The inner end of a drone's detachable left wing needs a rib that fits it to the fuselage and locks it by hand.

Datum: root leading edge; x forward, y outboard, z up. The section is 292 long, 13% thick, tilted nose up 2.5 degrees and tip up 0.6, inside skins 1.08 thick. A 22 sleeve for the joining tube lies at x = -116, z = 10. Two 6 mm pins come from the fuselage and end at y = 18: one at x = -84, z = 14.5, with a groove 4 across and 3.4 wide at y = 10, the other at x = -232, z = -3. An M3 x 16 thumb screw from above, head 8, must enter the groove.

A 46 x 13 connector, ears 54 apart, sits at x = -170, z = 5, nose up 6 degrees. The spar's 3 mm web starts beyond y = 20 at x = -88. The sleeve presses with up to 400 N at 3.8 g. 120 a year.

Bores, a connector seat and a lock meet here in a curved, tilted section. Milling that would take many set-ups, so it is sintered in PA12, lying on its root face.

The rib is a tray 20 deep, with a 2 web at the root and 1.5 flanges that the skins are bonded to. It opens outboard, so powder falls out. Solid posts stand only where something bears: round the sleeve, both pins and the connector. The bores are 0.2 over size.

A drop-shaped fairing rises through the upper skin over the grooved pin. It holds a threaded insert from 13 to 17 above the pin's axis, and a 9 hole above that for the screw's head, which still stands proud enough for fingers.

Outboard, two cheeks 12 long form a fork round the spar's web and take its shear through glue. A window in the nose saves mass.

CAD program (FreeCAD, mm):

```python
"""Left root rib. Its origin is the root's leading edge, but its axes tilt with the section: this lies level here, and the bores and the lock's screw lean.

The places of sleeve, pins and connector are given in the aircraft's level frame, where that leading edge lies at WING_AT.
"""

import math
import FreeCAD as App
import Part
from FreeCAD import Vector

GLUE = 0.16
FIT = 0.1
SKIN = 1.08
PLY = 3
WING_AT, DIHEDRAL, INCIDENCE = (112, 106, 228.5), 0.6, 2.5
ROOT_CHORD, END_CHORD, PANEL, WING_SWEEP = 292, 178, 1024, 80
WING_THICK, WING_CAMBER, CREST, TRAILING_EDGE = 0.13, 0.05, 0.3, 2.4
JOINER_AT = (-4, 238.5)
SLEEVE_D = 22
LOCK_AT, LOCK_Y, REAR_PIN_AT, WING_PLUG_AT, WING_PLUG_LEAN = (28, 243), 116, (-120, 225.5), (-58, 233.5), 6
PIN_D = 6
ROOT_RIB = 20
SPAR_FORK = 12
RIB_FLANGE = 1.5
ROOT_WEB = 2
SPAR_X = -87.5
SPAR_SWEEP = 0.04
SPAR_CAP = (8, 1.5)
CAP_BED = {1: FIT, -1: 0}
INSIDE = SKIN + 2 * FIT  # ribs, caps and cores lie this deep, behind the skins' bond line
WING_PLUG_WIDTH, WING_PLUG_HEIGHT, WING_PLUG_EARS = 46, 13, 54
EAR_W = 7
EAR_T = 2
EAR_SUNK = 2.2
EAR_PILOT = 7.3


def pos(x, y=0, z=0):
    return App.Placement(Vector(x, y, z), App.Rotation())


def rot(axis, angle):
    return App.Placement(Vector(0, 0, 0), App.Rotation(axis, angle))


def put(place, shape):
    return shape.transformed(place.toMatrix())


X, Y, Z = Vector(1, 0, 0), Vector(0, 1, 0), Vector(0, 0, 1)
WING = pos(*WING_AT) * rot(X, DIHEDRAL) * rot(Y, -INCIDENCE)


def block(x0, x1, y0, y1, z0, z1):
    return Part.makeBox(abs(x1 - x0), abs(y1 - y0), abs(z1 - z0), Vector(min(x0, x1), min(y0, y1), min(z0, z1)))


def peg(place, d, z0, z1):
    return put(place, Part.makeCylinder(d / 2, z1 - z0, Vector(0, 0, z0)))


def slab(place, length, width, radius, z0, z1):
    """A plate with round corners about a place's z axis."""
    plate = block(-length / 2, length / 2, -width / 2, width / 2, z0, z1)
    corners = [e for e in plate.Edges if e.BoundBox.ZLength > (z1 - z0) / 2]
    return put(place, plate.makeFillet(radius, corners))


def teardrop(a, ra, b, rb):
    """The face that wraps two circles."""
    a, b = Vector(*a), Vector(*b)
    way, lean = (b - a).normalize(), math.degrees(math.acos((ra - rb) / (b - a).Length))
    up, down = (App.Rotation(Z, turn).multVec(way) for turn in (lean, -lean))
    return Part.Face(Part.Wire([
        Part.Arc(a + up * ra, a - way * ra, a + down * ra).toShape(),
        Part.makeLine(a + down * ra, b + down * rb),
        Part.Arc(b + down * rb, b + way * rb, b + up * rb).toShape(),
        Part.makeLine(b + up * rb, a + up * ra),
    ]))


def foil_z(s, chord, side):
    """Height of a NACA four-digit section's upper (1) or lower (-1) face at the fraction s of its chord."""
    half = 5 * WING_THICK * (0.2969 * math.sqrt(s) - 0.126 * s - 0.3516 * s ** 2 + 0.2843 * s ** 3 - 0.1036 * s ** 4)
    mean = WING_CAMBER * (1 - ((s - CREST) / (CREST if s < CREST else 1 - CREST)) ** 2)
    return chord * (mean + side * half) + side * s * TRAILING_EDGE / 2


def foil_points(chord, inset, end):
    """(x, z) from the upper trailing edge round the nose, which lies at the origin, to the lower one."""
    def at(t):
        s = end * (1 - math.cos(t * math.pi / 2))
        return Vector(-s * chord, foil_z(s, chord, 1 if t < 0 else -1), 0)
    points = []
    for k in range(-14, 15):
        way = (at(min(k / 14 + 1e-4, 1)) - at(max(k / 14 - 1e-4, -1))).normalize()
        point = at(k / 14) + Vector(way.y, -way.x, 0) * inset
        points.append((point.x, point.y))
    return points


def foil(y, inset, end):
    points = [Vector(wing_x(y) + x, y, z) for x, z in foil_points(wing_chord(y), inset, end)]
    curve = Part.BSplineCurve()
    curve.interpolate(Points=points, Parameters=[float(i) for i in range(len(points))])
    return Part.Wire([curve.toShape(), Part.makeLine(points[-1], points[0])])


def wing_chord(y):
    return ROOT_CHORD + (END_CHORD - ROOT_CHORD) * y / PANEL


def wing_x(y, s=0.0):
    return -WING_SWEEP * y / PANEL - s * wing_chord(y)


def wing_z(x, y, side):
    return foil_z((wing_x(y) - x) / wing_chord(y), wing_chord(y), side)


def wing_body(y0, y1, inset=0.0, end=1.0):
    return Part.makeLoft([foil(y, inset, end) for y in (y0, y1)], True, True)


ALONG_Y, OVER = rot(X, -90), rot(X, 180)
IN_WING = WING.inverse()
PLUGGED = pos(0, 0, 1) * OVER
WING_SOCKET = pos(WING_PLUG_AT[0], WING_AT[1] - 0.7, WING_PLUG_AT[1]) * rot(Y, -WING_PLUG_LEAN) * ALONG_Y


def ear_screws(face):
    return [face * pos(x, 0, -EAR_SUNK) for x in (-WING_PLUG_EARS / 2, WING_PLUG_EARS / 2)]


def plug_seat(face, depth):
    """The room for a screwed plug or socket: its body, its ears and their screws' pilot holes."""
    pocket = slab(face, WING_PLUG_WIDTH + 2 * FIT, WING_PLUG_HEIGHT + 2 * FIT, 2, -depth, 4)
    ears = slab(face, WING_PLUG_EARS + EAR_W + 2 * FIT, EAR_W + 2 * FIT, 2, -EAR_SUNK - EAR_T, 4)
    return [pocket, ears, *(peg(place, 1.7, -EAR_PILOT, 0) for place in ear_screws(face))]


def spanwise(at, y=0.0):
    """A place at (x, z) whose z axis points to the left wing tip."""
    return pos(at[0], y, at[1]) * ALONG_Y


def spar_x(y):
    return SPAR_X - SPAR_SWEEP * y


LOCK = pos(LOCK_AT[0], LOCK_Y, LOCK_AT[1])
ROOT_SEATS = [(JOINER_AT, SLEEVE_D), (LOCK_AT, PIN_D), (REAR_PIN_AT, PIN_D)]


def lightening(y, s0, s1, margin):
    """A window in a rib between two fractions of the chord, laid flat."""
    ends = []
    for s, way in ((s0, -1), (s1, 1)):
        x = wing_x(y, s) + way * 6
        top, bottom = wing_z(x, y, 1), wing_z(x, y, -1)
        ends += [(x, (top + bottom) / 2, 0), (top - bottom) / 2 - INSIDE - margin]
    return teardrop(*ends)


def through_rib(face, y0, y1):
    return put(pos(0, y0) * rot(X, 90), face).extrude(Vector(0, y1 - y0, 0))


def lock_fairing():
    """The plan of the wing lock's fairing, in the wing's frame."""
    at = (IN_WING * LOCK * pos(0, 0, 15)).Base
    return teardrop((at.x, at.y, 0), 6.5, (at.x - 56, at.y, 0), 2.5)


def spar_edge(y, side, depth):
    """A point on the spar's line, a depth inside the upper or lower cap's outer face."""
    return Vector(spar_x(y), y, wing_z(spar_x(y), y, side) - side * (INSIDE + CAP_BED[side] + depth))


def on_spar(y):
    """A place on the spar's line, its y along the spar."""
    return pos(spar_x(y), y) * rot(Z, math.degrees(math.atan(SPAR_SWEEP)))


LOCK_INSERT_Z = 17


def rib_room(y0, y1, bosses):
    """The hollow of a rib, inside its flanges and round its bosses, which are given in the product's frame."""
    return wing_body(y0, y1, INSIDE + RIB_FLANGE, 0.91).cut([put(IN_WING, boss) for boss in bosses])


def make_left_root_rib():
    """It takes the joiner's sleeve, both pins and the plug, and carries the wing lock in its fairing."""
    at = (IN_WING * LOCK).Base
    ridge = [Vector(at.x + x, -30, wing_z(at.x + x, at.y, 1) + high) for x, high in ((8, 1.2), (-16, 4.2), (-60, 0.2))]
    rib = wing_body(0, ROOT_RIB, INSIDE, 0.95)
    sides = Part.makePolygon([ridge[2], Vector(ridge[2].x, -30, at.z), Vector(ridge[0].x, -30, at.z), ridge[0]])
    crown = Part.Face(Part.Wire([Part.Arc(*ridge).toShape(), *sides.Edges]))
    fairing = crown.extrude(Vector(0, 60, 0))
    rib = rib.fuse(fairing.common(lock_fairing().extrude(Vector(0, 0, 45)))).removeSplitter()

    # A tray, with posts for the lock, the spar and the rear pin, and bosses for the sleeve and the plug
    bosses = [
        put(LOCK, block(-9.5, 6, -20, 20, -40, 30)),
        put(spanwise(REAR_PIN_AT), block(-5, 5, -20, 20, 100, 130)),
        peg(spanwise(JOINER_AT), SLEEVE_D + 5, 100, 130),
        slab(WING_SOCKET * PLUGGED, WING_PLUG_EARS + 10, WING_PLUG_HEIGHT + 4, 3, -10.5, 1),
    ]
    rib = rib.cut(rib_room(ROOT_WEB, ROOT_RIB + 1, bosses))
    rib = rib.cut(through_rib(lightening(ROOT_RIB, 0.06, 0.22, 3.5), -1, ROOT_RIB + 1))
    seats = [peg(spanwise(seat), d + 2 * FIT, 100, 130) for seat, d in ROOT_SEATS] + plug_seat(WING_SOCKET * PLUGGED, 30)
    seats += [peg(LOCK, 3.3, 0, 30), peg(LOCK, 4, LOCK_INSERT_Z - 4, 30), peg(LOCK, 9, LOCK_INSERT_Z, 30)]
    rib = rib.cut([put(IN_WING, seat) for seat in seats])

    # The spar's web is bonded in this fork, which takes its shear
    low, high = (spar_edge(ROOT_RIB, side, SPAR_CAP[1] + 1).z for side in (-1, 1))
    fork = [put(on_spar(ROOT_RIB), block(side * (PLY / 2 + GLUE), side * (SPAR_CAP[0] / 2 - FIT), -0.5, SPAR_FORK, low, high)) for side in (-1, 1)]
    return rib.fuse(fork).removeSplitter()


result = make_left_root_rib()
Part.show(result)
```
